- A loose hand tool for a gel casting set. Before the mould is clamped, it is slid down between two side spacers to push back any that have drifted inward, and is then drawn out.
- Datum: lower edge of the glass, z up, in mm.
- The slot it enters: 124 wide between the spacers and 0.8 thick between two glasses, from z 0 to z 160.
- After use the spacers must stand at least 120 apart, right down to the bottom.
- The mould is inside a film pouch whose mouth is at z 202. The user needs to hold the tool from outside the pouch.
- Force: about 1 N of rubbing.
- Wiped or rinsed with detergent.
- One in each set, 300 a year.

A flat blade does this job, provided it is stiff enough to push and thin enough not to jam. I cut it by laser from 0.5 mm PET sheet, which leaves 0.3 mm of clearance in the 0.8 mm slot and bends without cracking.

At 123 mm wide it has 1 mm of play between correctly placed spacers. Any spacer that has wandered further in is pushed back, which leaves more than the 120 mm asked for.

Length follows from the pouch. The blade has to touch bottom at z 0 and still be held above the mouth at z 202, so it is 215 mm long and stands 13 mm out.

All four corners have 3 mm radii. They help it enter between the spacers and keep it from piercing the film at the bottom. Either end can go in first.

The part in build123d (millimetres):

```python
"""Spacer placer, drawn flat and centred on the origin, with its length along y.

In use it stands upright, and whichever end goes in first comes down to the brief's z 0.
"""

from build123d import *

GLASS_W = 160
SPACER_W = 18
NOTCH_W = GLASS_W - 2 * SPACER_W
PLACER_W, PLACER_L = NOTCH_W - 1, 215  # reaches out of the pouch's mouth
PLACER_T = 0.5  # thinner than a spacer
PLACER_R = 3

with BuildPart() as placer:
    with BuildSketch():
        RectangleRounded(PLACER_W, PLACER_L, PLACER_R)
    extrude(amount=PLACER_T)

result = placer.part
```
